Please design the piece that joins a driven wheelchair wheel to its shaft. Measure outward from the face of the sleeve it seats against.

- Shaft: 20 mm, ending at 23, with two opposite 6 × 6 × 22 keys from 0 to 22. A washer 28 mm across and an M8 screw in the shaft's end pull the piece inward.
- Wheel: its inner face sits at 10 and its boss ends at 22. It centres on a 36 mm bore and has five 6.6 mm holes on a 54 mm circle. M6 screws come from outside and reach 8 mm past its inner face.
- A fixed housing, 58 mm across, ends at −1 and mustn't be touched.

An emergency stop puts 75 N m through it, in either direction. The wheel carries 780 N, doubled on sills. It must come off for service. 120 a year.

Torque through the keys sets the material. 75 N m at a 10 mm radius is 3,750 N per key. Each key bears on 16 × 2.5 mm in the hub, so the pressure is 94 MPa, reversing with every change of direction. C45 steel takes that with a wide margin.

I turn a 24 mm long hub with a 20 mm bore. It ends 1 mm beyond the shaft, so the washer clamps the hub and not the shaft's end. Both keyways are broached right through, which leaves 5.2 mm of wall over them.

The flange runs from 2 to 10 mm, which clears the housing by 3 mm and gives the M6 screws their full 8 mm of thread. At 68 mm across it leaves 4 mm of steel outside each thread. Beyond it, a 35.95 mm spigot centres the wheel, so the screws only clamp.

The part in build123d (millimetres):

```python
"""Wheel hub. z runs outward from the chair's middle plane; the sleeve's face, the brief's zero, lies at z = 236."""

from collections import namedtuple
from functools import cache
from math import cos, radians, sin
from build123d import *

DOWN = (0, 0, -1)
PITCH = {3: 0.5, 4: 0.7, 5: 0.8, 6: 1.0, 8: 1.25}  # ISO metric coarse
DRILL_POINT = 0.3  # of the diameter, at 118 degrees
Turning = namedtuple("Turning", "outside inside grooves holes recesses", defaults=((), (), (), ()))  # contours, and grooves outside and inside, in (diameter, z)
Bore = namedtuple("Bore", "at along d depth tap tap_depth through ream", defaults=(None, None, False, False))


def polar(radius, angle):
    return radius * cos(radians(angle)), radius * sin(radians(angle))


def bolt_circle(count, diameter, z, start=0):
    return [(*polar(diameter / 2, start + 360 * k / count), z) for k in range(count)]


def stepped(*rows, edge=0.5, bore=False):
    """The contour of turned steps (diameter, from, to), with every free corner chamfered, and a ramp where only the fit changes."""
    way, points = -1 if bore else 1, []
    for k, (d, z0, z1) in enumerate(rows):
        drops = [way * (d - rows[i][0]) / 2 if 0 <= i < len(rows) else 4 * edge for i in (k - 1, k + 1)]
        for drop, z, inward in zip(drops, (z0, z1), (1, -1)):
            cut = min(edge, drop / 2)
            corner = [(d, z)] if drop <= 0 else [(d, z + inward * edge)] if drop < 0.1 else [(d - way * 2 * cut, z), (d, z + inward * cut)]
            points += corner[::inward]
    return points


def tapped(size, depth, places, along, through=False):
    """Tapped holes; blind ones are drilled three pitches deeper than their thread."""
    return [Bore(at, along, round(size - PITCH[size] + 0.01, 1), depth if through else depth + 3 * PITCH[size], size, depth, through) for at in places]


B6004 = (20, 42, 12)
CARRIER_BORE = 28
Key = namedtuple("Key", "shaft middle width height length sunk proud")  # DIN 6885 A, two opposite each other
CARRIER_KEY, WHEEL_KEY = KEYS = Key(CARRIER_BORE, 175, 8, 7, 18, 4, 3.3), Key(B6004[0], 247, 6, 6, 22, 3.5, 2.8)
HUB_FROM, HUB_TO, HUB_D, HUB_FLANGE, HUB_FLANGE_D, HUB_PCD, HUB_BOLTS = 236, 260, 36, (238, 246), 68, 54, 5
WHEEL_HUB = Turning(stepped((HUB_D - 0.05, HUB_FROM, HUB_FLANGE[0]), (HUB_FLANGE_D, *HUB_FLANGE), (HUB_D - 0.05, HUB_FLANGE[1], HUB_TO)), stepped((B6004[0], HUB_FROM, HUB_TO), bore=True))
WHEEL_HUB_HOLES = tapped(6, HUB_FLANGE[1] - HUB_FLANGE[0], bolt_circle(HUB_BOLTS, HUB_PCD, HUB_FLANGE[1]), DOWN, through=True)


def half_section(points):
    """A closed outline of (radius, z) points, to be revolved about z."""
    with BuildSketch(Plane.XZ) as section:
        with BuildLine():
            Polyline(*points, close=True)
        make_face()
    return section.sketch


def turn(turning):
    """Revolves a turning, and cuts its grooves and the holes on its axis."""
    inside = turning.inside or [(0, turning.outside[0][1]), (0, turning.outside[-1][1])]
    revolve(half_section([(d / 2, z) for d, z in (*turning.outside, *reversed(inside))]), Axis.Z)
    for d, z0, z1 in turning.grooves:
        revolve(half_section([(d / 2, z0), (d / 2 + 10, z0), (d / 2 + 10, z1), (d / 2, z1)]), Axis.Z, mode=Mode.SUBTRACT)
    for d, z0, z1 in turning.recesses:
        hole(d, z0, z1)
    drill(turning.holes)


def drill(holes):
    """Cuts drilled holes, blind ones with their point; a thread is plain, at its major diameter."""
    for hole in holes:
        r, top = hole.d / 2, (hole.tap or hole.d) / 2
        if hole.through:
            outline = [(0, -0.5), (top, -0.5), (top, hole.depth + 0.5), (0, hole.depth + 0.5)]
        else:
            thread = [(top, hole.tap_depth), (r, hole.tap_depth)] if hole.tap else []
            outline = [(0, -0.5), (top, -0.5), *thread, (r, hole.depth), (0, hole.depth + DRILL_POINT * hole.d)]
        place = Plane(hole.at, z_dir=hole.along).location
        revolve(place * half_section(outline), Axis(hole.at, hole.along), mode=Mode.SUBTRACT)


def rod(d, z0, z1, at=((0, 0),), mode=Mode.ADD):
    """Cylinders along z."""
    with Locations(*[(x, y, (z0 + z1) / 2) for x, y, *_ in at]):
        Cylinder(d / 2, abs(z1 - z0), mode=mode)


def hole(d, z0, z1, at=((0, 0),)):
    rod(d, z0, z1, at, Mode.SUBTRACT)


def block(x, y, z, mode=Mode.ADD):
    """A box between (from, to) in x, y and z."""
    with Locations((sum(x) / 2, sum(y) / 2, sum(z) / 2)):
        Box(abs(x[1] - x[0]), abs(y[1] - y[0]), abs(z[1] - z[0]), mode=mode)


def keyways(key, z0, z1):
    """Both keyways of a hub."""
    reach = key.shaft / 2 + key.proud
    block((-reach, reach), (-key.width / 2, key.width / 2), (z0, z1), Mode.SUBTRACT)


@cache
def make_wheel_hub():
    with BuildPart() as hub:
        turn(WHEEL_HUB)
        keyways(WHEEL_KEY, HUB_FROM, HUB_TO)
        drill(WHEEL_HUB_HOLES)
    return hub.part


result = make_wheel_hub()
```
